- Clamps a stack of plastic splice cassettes and their lid, by fingers alone.
- Datum: stud axis, top of the lid z = 0.
- The stud is M4 and reaches z = 14.5; it passes through a 4.5 mm hole in the lid.
- The housing's top passes over at z = 18 when the drawer shuts.
- The lid is flat all round, so the fingers need something to get hold of above it.
- Load: finger-tight only. It is undone each time a splice is reworked, in dry rooms.
- 4,000 a year.

The stud is much longer than the nut needs, so the thread goes right through and the stud stands out at the top. The nut is 8 mm high, well under the passing housing, and has 8 mm of M4 thread. That is two diameters, enough for a plastic thread that is only finger-tight.

The grip is 16 mm across with 20 flutes. It starts 3 mm above the lid, on a hub 8 mm across, so fingertips get beneath the rim. The hub also bears on the lid all round the 4.5 mm hole.

I mould it in PA6, which is tough enough for a thread that is used again and again. The inside is cored from below, leaving a 2 mm rim and a 2 mm top, so no thick section sinks. The hole is moulded at 3 mm, then opened and tapped, which saves an unscrewing core in the mould.

The model, in CadQuery:

```python
"""Thumb nut. Fluted nut, tapped M4, that clamps the stack."""

import cadquery as cq

M4 = 4
DRAFT = 1
ROOT_R = 0.5
NUT_D, NUT_H, NUT_FLUTES = 16, 8, 20
NUT_HUB_D, NUT_HUB_H, NUT_WALL = 8, 3, 2
bore = M4

profile = (
    cq.Sketch()
    .circle(NUT_D / 2)
    .parray(NUT_D / 2 + 0.3, 180 / NUT_FLUTES, 360, NUT_FLUTES)
    .circle(0.7, mode="s")
    .reset()
    .clean()
)

recess = (
    cq.Workplane("XY", origin=(0, 0, NUT_HUB_H))
    .circle(NUT_D / 2 - NUT_WALL)
    .extrude(NUT_H - NUT_HUB_H - NUT_WALL)
)

hub = (
    cq.Workplane("XZ")
    .polyline([
        (0, 0),
        (NUT_HUB_D / 2, 0),
        (NUT_HUB_D / 2 + 0.1, NUT_H - NUT_WALL),
        (0, NUT_H - NUT_WALL),
    ])
    .close()
    .revolve(360, (0, 0), (0, 1))
)

nut = (
    cq.Workplane("XY", origin=(0, 0, NUT_HUB_H))
    .placeSketch(profile)
    .extrude(NUT_H - NUT_HUB_H, taper=DRAFT)
    .cut(recess)
    .union(hub)
)

# Round the root of the hub and of the rim, under the web
nut = nut.faces("|Z").faces(">Z[-2]").edges().fillet(ROOT_R)

nut = nut.cut(cq.Workplane("XY").circle(bore / 2).extrude(NUT_H))

result = nut
```
